The tool flange of a sanding robot hangs in a crossed-roller bearing, 60 × 76 × 8. Your nut holds the bearing's inner ring on the flange. Without it the tool falls off.

Measured from the bearing's upper face: the flange's M60 × 1 thread starts 1.5 mm up, and a gear begins at 8. Around it the housing is bored to 73 and stands still, as does the bearing's outer ring, which starts at about 65.8 diameter. The inner ring ends at about 65.

A tilting load on the tool can pull with 1.6 kN on one side. The nut is tightened from above on the bench, before the gear and then the housing go on, and then runs in grease for good. We build 1,500 robots a year, one nut in each.

Height is short, so the nut is a flat ring of 6 mm, which leaves 2 mm to the gear. The first 1.5 mm lie over the thread's run-out; 4.5 mm engage, just over four full turns of the fine thread after the chamfer, enough for 1.6 kN.

The foot is 65 in diameter for the first 0.5 mm, so it presses only on the inner ring. Above it the body widens to 71. It passes over the fixed outer ring with 0.5 mm of gap and keeps 1 mm to the housing's bore.

On the bench a spanner could also grip it from the side, but holes in the top leave its rim whole. Four holes of 3 mm on a 65.5 circle, drilled 3.5 deep from above, take a pin spanner, and the wider body gives them metal on both sides.

Nothing in the nut's shape keeps it from working loose, and once the gear is on nobody can retighten it. So both threads are degreased and the nut goes on with thread locker, which must cure before the grease goes in.

It is turned and threaded from C45 tube. Grease covers it, so it is left uncoated.

The part in OpenSCAD (millimetres):

```openscad
// Flange nut.

$fn = 192;
eps = 0.01;

LOCK_THREAD = 60;
LOCK_NUT_L = 6;
LOCK_NUT_D = 71;
LOCK_NUT_EDGE = 0.3;

FACE_D = 65;
FACE_L = 0.5;

HOLE_PCD = 65.5;
HOLE_D = 3;
HOLE_DEPTH = 3.5;

// The half section of the nut, with a lead-in on each square outer corner.
module section() {
    inside = LOCK_THREAD / 2;
    outside = LOCK_NUT_D / 2;
    edge = LOCK_NUT_EDGE;
    polygon([
        [inside + edge, 0],
        [FACE_D / 2, 0],
        [FACE_D / 2, FACE_L],
        [outside - edge, FACE_L],
        [outside, FACE_L + edge],
        [outside, LOCK_NUT_L - edge],
        [outside - edge, LOCK_NUT_L],
        [inside + edge, LOCK_NUT_L],
        [inside, LOCK_NUT_L - edge],
        [inside, edge]
    ]);
}

// A hole from its mouth at z = 0: drilled depth and point.
module hole(d, depth) {
    r = d / 2;
    rotate_extrude()
        polygon([
            [0, eps],
            [0, -depth - r * tan(20)],
            [r, -depth],
            [r, eps]
        ]);
}

difference() {
    rotate_extrude() section();

    // spanner holes
    for (angle = [45 : 90 : 315])
        rotate([0, 0, angle])
            translate([HOLE_PCD / 2, 0, LOCK_NUT_L])
                hole(HOLE_D, HOLE_DEPTH);
}
```
